This is the front side of a blower housing in an air shower, the side that faces the service opening. u runs across and v up from the wheel's axis; w runs forward from the front edge of the housing's curved wall.

- That wall meets your back edge-on. Its inner face reaches u 220, v -195, u -170 and v 145, with a radius of 156 at the upper left. The outlet lies between u 83 and 220 and ends at v 203.
- The wheel, 250 across, must come out forward without opening the housing.
- An inlet ring, 296 across, then covers that way. It is held by four M4 screws from the front, on a radius of 139, at 45°.
- Two rubber mounts with M6 threads have their tops at v -232, at u -140 and 190, w 19. They can be reached only from the front. The blower weighs about 10 kg on four mounts.

Air here has passed only a prefilter; humidity reaches 85%. 480 a year.

Dirty-side air lets me use plain DC01 steel, 1.5 thick, laser cut, folded once, and powder coated after welding. Any flake of paint would be caught by the filter downstream.

At the upper left the outline follows the curved wall 10 outside its inner face, with a corner radius of 166 round the wall's 156. That ledge gives the weld a fillet to lie in.

The opening is 258, so the 250 wheel passes with 4 all round, and the 296 ring still laps it by 19. The ring's screws come from the front and nobody can hold nuts inside, so there are four 5.4 holes for M4 clinch nuts. They leave 139 - 2.7 - 129 = 7.3 of metal to the opening.

The foot folds forward, where a spanner reaches. It is 32 deep, with two 7 mm holes 19 out, over the mounts. Each mount takes only about 10 x 9.81 / 4 = 25 N, so the bend needs no gussets.

The model, in build123d:

```python
"""Scroll inlet plate. The wheel goes in and out through its opening."""

import math
from itertools import cycle, pairwise
from build123d import *

THIN = 1.0
MEDIUM = 1.5
PLATE = 2.0
LIP = 20
LOOSE = {4: 5, 5: 6, 6: 7}  # clearance holes by thread, where folded or welded pieces have to be lined up
CLINCH_HOLE = {4: 5.4, 6: 8.7}
BASE_T = 2
LANDING = 80
PAN_Z = BASE_T + THIN
LOW_SEAM = 555  # height above the floor of a seam between the wall panels
FAN_DECK_Z = LOW_SEAM - LANDING / 2
FAN_RAIL = (180, 40, 25)
FAN_Y = -25
FAN_Z = 280
SCROLL_SIDE = 220
SCROLL_ARCS = [(206, -90), (181, -90), (156, -90), (131, -35), (12, 125)]  # radius and turn, from the outlet back to the tongue
SCROLL_BACK, SCROLL_TOP, SCROLL_EDGE, OUTLET_L = -180, 155, 10, 137
MOUNT_H = 20
MOUNT_PITCH = 330
FOOT = 32
FOOT_HOLE_OUT = 19
FOOT_Y = PAN_Z + FAN_RAIL[2] + MOUNT_H - FAN_Z
OUTLET_GAP = 30
OUTLET_Y = FAN_DECK_Z - OUTLET_GAP - PLATE - FAN_Z
WHEEL_WAY = 258
INLET_SCREW_R = 139
X, Y, Z = Vector(1, 0, 0), Vector(0, 1, 0), Vector(0, 0, 1)
HANDS = (-1, 1)  # left and right, seen from the front


def facing(way, x=0, y=0, z=0):
    """A place whose z axis points the given way."""
    return Location(Plane((x, y, z), x_dir=Y if way.X else X, z_dir=way))


def circle_of(count, radius, start=0):
    return [Rot(0, 0, start + 360 * k / count) * Pos(radius, 0) for k in range(count)]


def holes(places, d, depth):
    with Locations(*places):
        Hole(d / 2, depth)


def strip(start, heading, steps, t):
    """Section of a bent sheet. One face follows the steps, each a length or (radius, turn); the metal lies to its left."""
    at, way = Vector(*start), X.rotate(Axis.Z, heading)
    with BuildSketch() as section:
        with BuildLine():
            Line(at, at + Z.cross(way) * t)
            for step in steps:
                faces = (at, at + Z.cross(way) * t)
                if isinstance(step, tuple):
                    radius, turn = step
                    centre = at + Z.cross(way) * math.copysign(radius, turn)
                    for point in faces:
                        ThreePointArc(*[centre + (point - centre).rotate(Axis.Z, turn * k / 2) for k in range(3)])
                    at, way = centre + (at - centre).rotate(Axis.Z, turn), way.rotate(Axis.Z, turn)
                else:
                    for point in faces:
                        Line(point, point + way * step)
                    at += way * step
            Line(at, at + Z.cross(way) * t)
        make_face()
    return section.sketch


def folded(points, t, *radii):
    """The same, from the sharp corners of that face and their inside radii, which are one thickness if left out."""
    legs = [Vector(*b) - Vector(*a) for a, b in pairwise(points)]
    steps, used = [], 0
    for (leg, after), radius in zip(pairwise(legs), cycle(radii or [t])):
        turn = math.atan2(leg.cross(after).Z, leg.dot(after))
        r = radius + t * (turn > 0)
        setback = r * abs(math.tan(turn / 2))
        steps += [leg.length - used - setback, (r, math.degrees(turn))]
        used = setback
    return strip(points[0], math.degrees(math.atan2(legs[0].Y, legs[0].X)), [*steps, legs[-1].length - used], t)


INLET_SCREWS = circle_of(4, INLET_SCREW_R, 45)


def scroll_side(t):
    """A side of the scroll on z = 0, its foot folded toward +z."""
    side, neck, heel = SCROLL_SIDE + SCROLL_EDGE, SCROLL_SIDE - OUTLET_L - SCROLL_EDGE, FOOT_Y + LIP
    with BuildPart() as piece:
        with BuildSketch() as outline:
            Polygon((SCROLL_BACK, heel), (side, heel), (side, OUTLET_Y), (neck, OUTLET_Y), (neck, SCROLL_TOP), (SCROLL_BACK, SCROLL_TOP), align=None)
            shoulder, throat = outline.vertices().group_by(Axis.Y)[1].sort_by(Axis.X)
            fillet(shoulder, SCROLL_ARCS[2][0] + SCROLL_EDGE)
            fillet(outline.vertices().sort_by_distance(throat)[0], 5)
        extrude(amount=t)
        extrude(Plane.YZ.offset(SCROLL_BACK) * folded([(FOOT_Y, FOOT), (FOOT_Y, 0), (heel, 0)], t), side - SCROLL_BACK, dir=X)
    return piece.part


with BuildPart() as piece:
    add(scroll_side(MEDIUM))
    holes([Pos()], WHEEL_WAY, MEDIUM)
    holes(INLET_SCREWS, CLINCH_HOLE[4], MEDIUM)
    holes([facing(Y, s * MOUNT_PITCH / 2 - FAN_Y, FOOT_Y, FOOT_HOLE_OUT) for s in HANDS], LOOSE[6], MEDIUM)

result = piece.part
```
